Design the frame that stands inside the mouth of an outdoor drone station and carries its hatch. 60 a year. Heights are from the ground, widths from the middle.

- Hull round it: floor at 8.5, walls at ±463, crown at about 429. A foam strip, 6 thick when free, closes the edge gap and wants about 28 % squeeze.
- Through it pass a carriage with its underside at 47 and a tray ±400 wide between 120 and 178. The aircraft on it reaches 331. The hatch's actuator works through it too, 290 to the right of the middle; its ear on the shut hatch comes down to 46.
- The shut hatch spans ±436 and 32 to 416, its upper corners rounded to 230. Its inner face stops 7.2 in front of the frame. A 10 x 10 hollow seal goes between.
- Two hinges at ±345 bolt on at height 24, two M4 each, 18 apart. One may see 460 N. The same screws hold a 30 x 30 x 4 angle behind the frame, which is bolted to the station's base frame.
- Behind it, M4 threads in two braces (±410, at 26 and 285) and two roof ties (±140, at 409).

The seal needs one flat face all the way round, so the frame is a single plate: 6 mm 6061, laser-cut, its edges broken, drilled and anodised. No tool is needed.

The outer edge follows the hull 4.3 mm inside it, which squeezes the 6 mm foam by 28 %. At the sides and the top the opening lies 16 mm inside the hatch's edge. That leaves room for the 10 mm seal, 1 mm from the opening and 5 mm from the hatch's edge.

The sill's top is at 43 mm, so the carriage passes with 4 mm to spare, and the actuator's ear with 3 mm. Below it, a band 30 mm high takes the hinge screws at 24 mm, directly under the seal.

The screws into braces and ties are countersunk from the front. The two at the top lie partly under the seal, and a raised head would lift it there. The braces keep the plate upright, and the angles behind the hinges take the hinge load into the base frame, so 6 mm is enough.

The part in build123d (millimetres):

```python
"""Portal."""

import math
from functools import cache
from build123d import *

OUT = (1, 0, 0)
IN = (-1, 0, 0)
SIDES = (1, -1)
CLEAR = {2: 2.4, 3: 3.4, 4: 4.5, 5: 5.5, 6: 6.6}  # ISO 273 clearance holes
HULL = [(-1478, 176, 108, 3.6), (-1466, 208, 135, 3.6), (-1449, 241, 167, 3.4), (-1424, 276, 203, 3.2), (-1388, 311, 235, 3.1), (-1338, 345, 254, 3.1),
        (-1240, 375, 280, 3.0), (-1075, 409, 322, 3.0), (-880, 441, 369, 2.9), (-660, 466, 408, 2.9), (-450, 479, 431, 2.9), (-250, 480, 438, 3.0),
        (-50, 472, 435, 3.1), (160, 452, 424, 3.2)]
KNUCKLE_Z, TUMBLEHOME = 90, 0.03
HALF_W = 480
WIDEST_X = -320
SIDE_R = 4000
SEAM_Z = 111
STRIP_H = 6
SKIN = 3.5
FOOT_T = 5
TUB_Z, BILGE_INSET, CHINE_Z, TUB_DRAFT, CHINE_R, BILGE_R = FOOT_T, 40, 62, 3, 40, 15
BILGE_LEAN = math.degrees(math.atan((BILGE_INSET - (SEAM_Z - STRIP_H - CHINE_Z) * math.tan(math.radians(TUB_DRAFT))) / (CHINE_Z - TUB_Z)))
DRIP_X = -638
DRIP_SCREWS = [(s * 140, y) for s in SIDES for y in (245, 390)]
SUPPLY_AT = (-700, 315)
SUPPLY_EARS = (122, 40)
FUSES_AT, FUSES, DIODE_AT, DIODE = (-890, 310), (60, 50, 30), (-885, -300), (40, 36, 16)
CONTROLLER_AT, CONTROLLER = (-580, -325), (200, 120)
CHARGER_AT, CHARGER = (-1025, -290), (170, 90)
BOARD_EDGE = 5
COMPUTER_AT, ROUTER_AT, HEATER_AT, CASE, HEATER = (-760, -325), (-1020, 295), (-150, 320), (100, 80, 32), (100, 70, 60)
CASE_EAR = 8
DIN_X = -1365
DIN_SCREWS = 55
HINGE_X = 24
HINGE_Z = 18
HINGE_Y = 345
HATCH_X, HATCH_LINE = 38, [(404, 436, 230), (424, 0, 1500)]  # corners and their radii
PORTAL_X, PORTAL_T, PORTAL_BAND, SILL_Z = 3.8, 6, 16, 43
PORTAL_GAP = 4.3
BRACE_Y = 410
BRACE_SCREW_Z = (26, 285)
BRACE_FOOT_X = (-110, -205)
ROOF_TIE_AT = (140, 409)
KNUCKLE_SCREWS = 9
KNUCKLE_SCREW_Z = 24
EAR_SCREWS = [(-10, 25), (34, 25)]
HATCH_RAM_Y = -290
HATCH_RAM_X = -262
SLIDE_TRAVEL = 900
BEAM_Y = 161
BEAM_W = 25
BEAM_OUT = BEAM_Y + BEAM_W / 2
RAIL_X = (-1360, -10)
RAIL_T = 17
BEARER_FOOT_Y = 24
BEARER_SCREWS = [sum(RAIL_X) / 2 + 256 * (k - 2.5) for k in range(6)]
PULLEY_X = -1262
CLAMP_X = (-270, -210)
BUFFER_Y = -40
BUFFER_L = 10
SENSOR_Y = -60
CHAIN_Y = -110
CHAIN_FIXED_X = -725
CHAIN_SCREWS = 4.5
SADDLE_Y = (-32, 52)


def across(x):
    return Plane.YZ.offset(x)


def corners(x, y, at=(0, 0)):
    return [(at[0] + a * x, at[1] + b * y) for a in SIDES for b in SIDES]


def boss(d, points, way, length, mode=Mode.ADD):
    with Locations(*[Location(Plane(p, z_dir=way)) for p in points]):
        Cylinder(d / 2, length, align=(Align.CENTER, Align.CENTER, Align.MIN), mode=mode)


def drill(d, points, way, depth):
    boss(d, points, way, depth, Mode.SUBTRACT)


def countersink(size, points, way, depth, sunk=0):
    """For an ISO 10642 head, flush or sunk so deep."""
    drill(CLEAR[size], points, way, depth)
    with Locations(*[Location(Plane(p, z_dir=way)) for p in points]):
        Cone(1.12 * size + sunk + 0.05, 0.05, 1.12 * size + sunk, align=(Align.CENTER, Align.CENTER, Align.MIN), mode=Mode.SUBTRACT)


def rounded(points):
    """A face through corners (x, y) or (x, y, radius)."""
    with BuildSketch(mode=Mode.PRIVATE) as face:
        turn = sum(a[0] * b[1] - b[0] * a[1] for a, b in zip(points, points[1:] + points[:1]))
        Polygon(*[p[:2] for p in (points if turn > 0 else points[::-1])], align=None)
        for p in points:
            if len(p) > 2:
                fillet(face.vertices().sort_by_distance((*p[:2], 0))[0], p[2])
    return face.sketch


def both_sides(half):
    """The corners of a half outline, then their mirror images about the x axis."""
    return half + [(p[0], -p[1], *p[2:]) for p in half[::-1] if p[1]]


@cache
def hull_guides():
    knots = [0.0]
    for a, b in zip(HULL, HULL[1:]):
        knots.append(knots[-1] + math.dist(a[:3], b[:3]) ** 0.75)
    lines = Edge.make_spline([r[:3] for r in HULL], parameters=knots)
    fullness = Edge.make_spline([(k, r[3], 0) for k, r in zip(knots, HULL)], parameters=knots)
    return lines.geom_adaptor(), fullness.geom_adaptor(), knots[-1]


def hull_face(u, v):
    """A point of the outer face: u from the tail (0) to the mouth (1), v from the right knuckle (0) over the crown to the left one (1)."""
    lines, fullness, end = hull_guides()
    x, half, crown = lines.Value(u * end).Coord()
    n = fullness.Value(u * end).Y()
    c, s = -math.cos(math.pi * v), abs(math.sin(math.pi * v))
    r = (abs(c) ** n + s ** n) ** (-1 / n)
    return Vector(x, half * r * c * (1 - TUMBLEHOME * r * s), KNUCKLE_Z + (crown - KNUCKLE_Z) * r * s)


def hull_point(u, v, out=0.0):
    """The same on a face that lies further out by out, in the same section."""
    along = hull_face(min(u + 1e-4, 1), v) - hull_face(max(u - 1e-4, 0), v)
    normal = along.cross(hull_face(u, min(v + 1e-4, 1)) - hull_face(u, max(v - 1e-4, 0))).normalized()
    in_section = Vector(0, normal.Y, normal.Z)
    return hull_face(u, v) + in_section * (out / in_section.length ** 2)


def solve(rising, value, low=0.0, high=1.0):
    for _ in range(30):
        middle = (low + high) / 2
        low, high = (middle, high) if rising(middle) < value else (low, middle)
    return middle


def hull_station(x):
    return solve(lambda u: hull_face(u, 0).X, x)


def flank(x, inset=0.0):
    return HALF_W - SIDE_R + math.sqrt((SIDE_R - inset) ** 2 - (x - WIDEST_X) ** 2)


def wall_inset(z, depth=0.0):
    """How far the tub's upper wall lies inside the plan at height z, depth under its outer face."""
    return (SEAM_Z - STRIP_H - z) * math.tan(math.radians(TUB_DRAFT)) + depth / math.cos(math.radians(TUB_DRAFT))


def bilge_inset(z, depth=0.0):
    return BILGE_INSET - (z - TUB_Z) * math.tan(math.radians(BILGE_LEAN)) + depth / math.cos(math.radians(BILGE_LEAN))


def board_holes(size, at=(0, 0)):
    """At the corners, and in the middle of sides over 150 long."""
    x, y = size[0] / 2 - BOARD_EDGE, size[1] / 2 - BOARD_EDGE
    return corners(x, y, at) + [(at[0], at[1] + s * y) for s in SIDES if size[0] > 150]


CASES = {"Computer": (COMPUTER_AT, CASE), "Router": (ROUTER_AT, CASE), "Heater": (HEATER_AT, HEATER), "Fuse block": (FUSES_AT, FUSES), "Blocking diode": (DIODE_AT, DIODE)}


def case_holes(at, size):
    return [(at[0] + s * (size[0] / 2 + CASE_EAR), at[1]) for s in SIDES]


def base_holes():
    """Where things are screwed to the base frame."""
    stop = BUFFER_L + 19
    return {
        "bearers": [(x, s * (BEAM_OUT + RAIL_T + BEARER_FOOT_Y)) for x in BEARER_SCREWS for s in SIDES],
        "saddle": [(PULLEY_X + s * 27, y) for s in SIDES for y in (SADDLE_Y[0] - 19, SADDLE_Y[1] + 19)],
        "stops": [(x, BUFFER_Y + s * 9) for x in (CLAMP_X[1] + stop, CLAMP_X[0] - SLIDE_TRAVEL - stop) for s in SIDES],
        "portal": [(PORTAL_X - 19, a * HINGE_Y + s * KNUCKLE_SCREWS) for a in SIDES for s in SIDES],
        "ear": [(HATCH_RAM_X + x, HATCH_RAM_Y + y) for x, y in EAR_SCREWS],
        "sensors": [(sum(CLAMP_X) / 2 - k * SLIDE_TRAVEL + s * 9, SENSOR_Y) for k in (0, 1) for s in SIDES],
        "boards": board_holes(CONTROLLER, CONTROLLER_AT) + board_holes(CHARGER, CHARGER_AT),
        "cases": [p for case in CASES.values() for p in case_holes(*case)],
        "supply": corners(*SUPPLY_EARS, SUPPLY_AT),
        "pans": [(DRIP_X + s * x, s * y) for s in SIDES for x, y in DRIP_SCREWS],
        "braces": [(x, s * BRACE_Y) for s in SIDES for x in BRACE_FOOT_X],
        "chain": [(CHAIN_FIXED_X, CHAIN_Y + s * CHAIN_SCREWS) for s in SIDES],
        "din": [(DIN_X, s * DIN_SCREWS) for s in SIDES],
        "earth": [(DIN_X + 10, -105)],
    }


def hatch_outline(inset=0.0, rear=HATCH_X):
    with BuildSketch(mode=Mode.PRIVATE) as face:
        add(rounded(both_sides([(rear - inset, HATCH_LINE[0][1]), *HATCH_LINE])))
        if inset:
            offset(amount=-inset)
    return face.sketch


def doorway(inset, bottom):
    """The shut hatch's outline drawn in by inset, on the y-z plane, down to the height bottom."""
    lift = HINGE_Z - HINGE_X
    return Pos(0, lift) * Rot(0, 0, 90) * hatch_outline(inset, bottom - lift)


def roof_section(x, gap, foot):
    """The inside of the shell at x, drawn in by gap, on the y-z plane down to the height foot; and its two lower corners."""
    u, depth = hull_station(x), SKIN + gap
    start = solve(lambda v: hull_point(u, v, -depth).Z, foot, 0, 0.5)
    arch = [(p.Y, p.Z) for p in (hull_point(u, start + (1 - 2 * start) * k / 24, -depth) for k in range(25))]
    with BuildSketch(mode=Mode.PRIVATE) as face:
        with BuildLine():
            for k in range(0, 24, 2):
                ThreePointArc(*arch[k:k + 3])
            Line(arch[-1], arch[0])
        make_face()
    return face.sketch, arch[0], arch[-1]


def mouth_section(gap):
    """The inside of shell and tub at the portal, drawn in by gap, on the y-z plane."""
    x, depth = PORTAL_X + PORTAL_T / 2, SKIN + gap
    (roof, right, left), floor = roof_section(x, gap, SEAM_Z + 2), TUB_Z + depth
    chine = solve(lambda z: wall_inset(z, depth) - bilge_inset(z, depth), 0, TUB_Z, SEAM_Z)
    lower = [(flank(x, bilge_inset(floor, depth)), floor, BILGE_R - depth), (flank(x, wall_inset(chine, depth)), chine, CHINE_R - depth)]
    with BuildSketch(mode=Mode.PRIVATE) as face:
        add(roof)
        add(rounded([right, *[(-y, z, r) for y, z, r in lower[::-1]], *lower, left]))
    return face.sketch


def brace_screws(x):
    """Through the portal, into the side braces and the roof ties."""
    return [(x, s * y, z) for s in SIDES for y, z in (*[(BRACE_Y, z) for z in BRACE_SCREW_Z], ROOF_TIE_AT)]


@cache
def make_portal():
    """The frame inside the mouth that carries the hinges and the seal."""
    with BuildPart() as portal:
        with BuildSketch(across(PORTAL_X)):
            add(mouth_section(PORTAL_GAP))
            add(doorway(PORTAL_BAND, SILL_Z), mode=Mode.SUBTRACT)
        extrude(amount=PORTAL_T)
        drill(CLEAR[4], [(PORTAL_X, y, KNUCKLE_SCREW_Z) for _, y in base_holes()["portal"]], OUT, PORTAL_T)
        countersink(4, brace_screws(PORTAL_X + PORTAL_T), IN, PORTAL_T)
    return portal.part


result = make_portal()
```
